Three of these tie together the two side rails of a motorised bed's frame, whose facing sides are 1,000 mm apart; 60,000 are needed a year. In the hardest-worked position, an actuator pushes horizontally, square to the member, with 4.8 kN at 150 mm from its middle. It does so through two 5 mm steel lugs that are welded to the member's side and underside, with their pin 10 mm below the rails' lower face. The ends are welded to the rails all round, and the frame is then oven-coated. The bed stands in a dry bedroom.

The push is sideways, so the section should be widest in that direction. A rectangular tube of 60 x 30 x 2.5 mm is laid flat. If its ends were free to turn, the moment would be 4.8 kN x 350 x 650 / 1,000 = 1.1 kNm, and the stress 180 MPa over a modulus of 6.0 cm³. Stood on its narrow side, the same tube would see about 270 MPa. S355 steel carries the flat position with margin, and the welded ends help further.

The tube is sawn square to 1,000 mm and needs no end preparation. Its flat side and underside give the lugs two faces to seat on. Welding closes both ends, so a 4 mm hole is drilled through both broad walls at mid-length to let hot air out during welding and coating. It lies on the centre line, where sideways bending causes no stress.

CAD program (CadQuery, mm):

```python
"""Cross member."""

import cadquery as cq

LEG_X = 520
RAIL = (40, 40, 2.5)
MEMBER = (60, 30, 2.5)
FRAME_IN = LEG_X - RAIL[0] / 2
VENT = 4


def box_tube(section, start, end):
    """Along x."""
    w, h, wall = section
    plane = cq.Workplane("YZ", origin=(start, 0, 0))
    outer = plane.rect(w, h).extrude(end - start).edges("|X").fillet(2 * wall)
    inner = (
        plane.rect(w - 2 * wall, h - 2 * wall)
        .extrude(end - start)
        .edges("|X")
        .fillet(wall)
    )
    return outer.cut(inner)


vent = cq.Workplane("XY").circle(VENT / 2).extrude(MEMBER[1], both=True)
member = box_tube(MEMBER, -FRAME_IN, FRAME_IN).cut(vent)

result = member
```
